In a robot's track frame, round tube legs of 50 mm stand on a 60 mm square, thin-walled beam. This foot joins leg and beam by welding, and one design must serve front and rear. Its axis starts at the middle of its base; the leg's centre line meets that axis 46 mm on, leaning 36° to it in both side views, and the tube's end is cut square. The rear foot stands on its base. The front one lies on its side with its base forward and its axis 30 mm above the beam. There an M12 jack bolt for belt tension runs along the axis and pushes back with up to 5.2 kN. A torque arm, welded to the front foot's side, brings 3.9 kN along the beam at 105 mm from that side. The frames need 80 feet a year.

The front foot takes a bolt thread, a leg and a torque arm at once, so I make it solid: 60 mm square S235 bar, as wide as the beam. Lying on its side, that section also puts the axis at the required 30 mm.

One compound saw cut, sloping 36° in both side views, makes the face square to the leg. The tube then needs no coping. Seen along the foot's axis, its end spans 43 of the 60 mm, which leaves about 8 mm all round for the weld. Because both angles are equal, the same piece turned on its axis serves left and right, front and rear.

The foot is 46 mm long on its axis, and its lowest corner still stands 2 mm above the base. An M12 thread for the jack bolt runs right through, and is nearly 40 mm long on its shortest side. Rear feet have it too and leave it empty, so there is one part to stock.

The model, in CadQuery:

```python
"""Leg foot. Front and rear feet are alike; in a front foot the tapped hole takes the jack bolt."""

import math
import cadquery as cq

BEAM = 60
FOOT_L, FOOT_MITRE = 46, 36  # the legs stand on blocks that are cut at this angle both ways

JACK_TAP = (12, FOOT_L + 8)

slope = math.tan(math.radians(FOOT_MITRE))
mitre = cq.Plane(origin=(0, 0, FOOT_L), normal=(slope, slope, 1))
waste = cq.Workplane(mitre).rect(4 * BEAM, 4 * BEAM).extrude(2 * BEAM)

foot = (
    cq.Workplane("XY")
    .box(BEAM, BEAM, 2 * FOOT_L, centered=(True, True, False))
    .cut(waste)
    .faces("<Z")
    .workplane(origin=(0, 0, 0))
    .hole(*JACK_TAP)
)

result = foot
```
